Each track of a small robot is driven by a sprocket on a short shaft that sticks out of the hull. This part carries that shaft. Measure outward from the hull's outer face, on the shaft's axis.

- The hull wall is 3 mm steel with a 60.3 mm hole. Behind it sits a gearbox with four M8 threads on an 88 mm circle.
- The gearbox has a 52 mm pilot that reaches to the hull's outer face and backs the inner bearing.
- Two 6205 bearings (25 × 52 × 15) sit at 0 to 15 and 43 to 58 mm, with 0.2 mm of end play.
- A 30 × 47 × 7 lip seal closes the outer end.
- The sprocket's hub turns around the part: a cup 76 mm inside, starting at 34 mm, with its floor at 69 mm.
- The track pulls up to 1,300 N sideways at 88 mm.
- Mud and water. The part's flange is set on the hull wall with sealant. 120 a year.

The track pulls outside both bearings, so the outer one sees 1,300 × 80.5 / 43 = 2.4 kN. The two seats must be in line. I turn the part from an aluminium billet and cut spigot, bearing bore and seal seat in one chucking.

A single 52 mm bore runs in from the hull end and takes both bearings and the gearbox's pilot, which lines up the gearbox too. At 58.2 mm it steps down to the seal's 47 mm. That shoulder stops the outer bearing and leaves the 0.2 mm of play.

The body is 68 mm across, which gives 8 mm of wall around the bearings and 4 mm of air inside the turning cup. At 67 mm long it ends 2 mm short of the cup's floor.

The flange is 110 mm across and 10 mm thick. The pull's moment, 1,300 × 0.088 = 114 N m, loads each of two M8 screws with about 920 N. A spigot 2.5 mm deep centres the part in the hull wall.

CAD program (CadQuery, mm):

```python
"""Bearing housing."""

import cadquery as cq

CLEAR = {3: 3.4, 4: 4.5, 5: 5.5, 6: 6.6, 8: 9, 10: 11}  # clearance holes
EDGE = 0.5  # lead-in chamfer
DRIVE_BEARING, DRIVE_SEAL = (25, 52, 15), (30, 47, 7)  # 6205 and its lip seal
HOUSING_D, HOUSING_FLANGE, HOUSING_L, HOUSING_SPIGOT, HOUSING_SEAT, HOUSING_R = 68, (110, 10), 67, (60, 2.5), 58, 44
SHAFT_FLOAT = 0.2


def section(profile):
    """A turned piece's half section (r, z), ready to revolve about z."""
    return cq.Workplane("XZ").polyline(profile).close()


HOUSING_OUTSIDE = [(HOUSING_SPIGOT[0] / 2 - EDGE, -HOUSING_SPIGOT[1]), (HOUSING_SPIGOT[0] / 2, EDGE - HOUSING_SPIGOT[1]), (HOUSING_SPIGOT[0] / 2, 0), (HOUSING_FLANGE[0] / 2 - EDGE, 0), (HOUSING_FLANGE[0] / 2, EDGE),
                   (HOUSING_FLANGE[0] / 2, HOUSING_FLANGE[1] - EDGE), (HOUSING_FLANGE[0] / 2 - EDGE, HOUSING_FLANGE[1]), (HOUSING_D / 2, HOUSING_FLANGE[1]), (HOUSING_D / 2, HOUSING_L - 1), (HOUSING_D / 2 - 1, HOUSING_L)]
HOUSING_INSIDE = [(DRIVE_SEAL[1] / 2 + EDGE, HOUSING_L), (DRIVE_SEAL[1] / 2, HOUSING_L - EDGE), (DRIVE_SEAL[1] / 2, HOUSING_SEAT + SHAFT_FLOAT), (DRIVE_BEARING[1] / 2, HOUSING_SEAT + SHAFT_FLOAT),
                  (DRIVE_BEARING[1] / 2, EDGE - HOUSING_SPIGOT[1]), (DRIVE_BEARING[1] / 2 + EDGE, -HOUSING_SPIGOT[1])]

housing = section(HOUSING_OUTSIDE + HOUSING_INSIDE).revolve(360, (0, 0, 0), (0, 1, 0))
bolt_holes = cq.Workplane("XY").polarArray(HOUSING_R, 45, 360, 4).circle(CLEAR[8] / 2).extrude(HOUSING_FLANGE[1])

result = housing.cut(bolt_holes)
```
